We need a hold-down for the lamp battery, a block of 10.5 kg that stands loose on the floor of the robot's upper enclosure. Two of them share the job, so 200 a year.

From the floor, on the battery's centre line: the battery is 216 mm wide and 104 mm high. On its top, at 90 mm to each side, sit foam pads 5 mm thick that should be squeezed by about 30%. Along both sides runs a 25 mm square tube, centred 135 mm out. The tubes' tops have M5 threaded inserts with heads 1 mm high. The enclosure's roof begins 115 mm up.

In the delivery van the battery may jump with 3 g. A dealer must be able to remove the hold-down with a hand tool.

At 3 g the battery pulls up with 310 N, so each strap holds 155 N, or 77 N a side. A galvanised strip of 30 x 2 mm, laser-cut and folded to a hat, is enough. From leg to screw is 24 mm, and 77 × 24 N mm on a section modulus of 20 mm³ gives about 93 MPa.

The top's underside is at 107.5 mm. That leaves 3.5 mm for the 5 mm pads, which squeezes them by 30%. The legs are 220 mm apart inside, 2 mm clear of the battery on each side. The feet rest at 26 mm, on the inserts' heads, with a 6 mm hole for each screw. The top reaches 109.5 mm, under the roof.

The model, in FreeCAD:

```python
"""Battery strap."""

import math
import FreeCAD as App
import Part
from FreeCAD import Vector

SIDES = (1, -1)  # left, right
RIVET_NUT_HEAD = 1
CUSHION_GAP = 3.5
SHEET = 2  # the strap's thickness, and its clearance on each side of the battery
STRAP_HOLE = 6
FRAME_TUBE = 25
FRAME_X = 135


def bent_sheet(corners, t, width):
    """Sheet with parallel square bends of radius t, width about the XZ plane. The metal lies to the left of the line through corners."""
    near = [Vector(x, -width / 2, z) for x, z in corners]
    ways = [(b - a).normalize() for a, b in zip(near, near[1:])]
    lefts = [Vector(-way.z, 0, way.x) for way in (ways[0], *ways, ways[-1])]
    far = [p + (a + b) * (t / (1 + a.dot(b))) for p, a, b in zip(near, lefts, lefts[1:])]
    bends = [2 * t if a.x * b.z - a.z * b.x > 0 else t for a, b in zip(ways, ways[1:])]
    near_radii = [0, *bends, 0]
    far_radii = [0, *(3 * t - r for r in bends), 0]

    points = near + far[::-1]
    radii = near_radii + far_radii[::-1]
    edges = []
    start = points[-1]
    for i, (p, r) in enumerate(zip(points, radii)):
        if r == 0:
            edges.append(Part.LineSegment(start, p).toShape())
            start = p
            continue
        u = (points[i - 1] - p).normalize()
        v = (points[i + 1] - p).normalize()
        first, last = p + u * r, p + v * r
        middle = p + (u + v) * (r * (1 - math.sqrt(0.5)))
        edges.append(Part.LineSegment(start, first).toShape())
        edges.append(Part.Arc(first, middle, last).toShape())
        start = last
    return Part.Face(Part.Wire(edges)).extrude(Vector(0, width, 0))


LAMP_BATTERY = (216, 300, 104)

(width, _, height), foot = LAMP_BATTERY, FRAME_TUBE + RIVET_NUT_HEAD
half = [(width / 2 + SHEET, height + CUSHION_GAP), (width / 2 + SHEET, foot), (FRAME_X + 10, foot)]
strap = bent_sheet([(-x, z) for x, z in half[::-1]] + half, SHEET, 30)
for side in SIDES:
    strap = strap.cut(Part.makeCylinder(STRAP_HOLE / 2, 3 * SHEET, Vector(side * FRAME_X, 0, foot - SHEET)))

result = strap
Part.show(result)
```
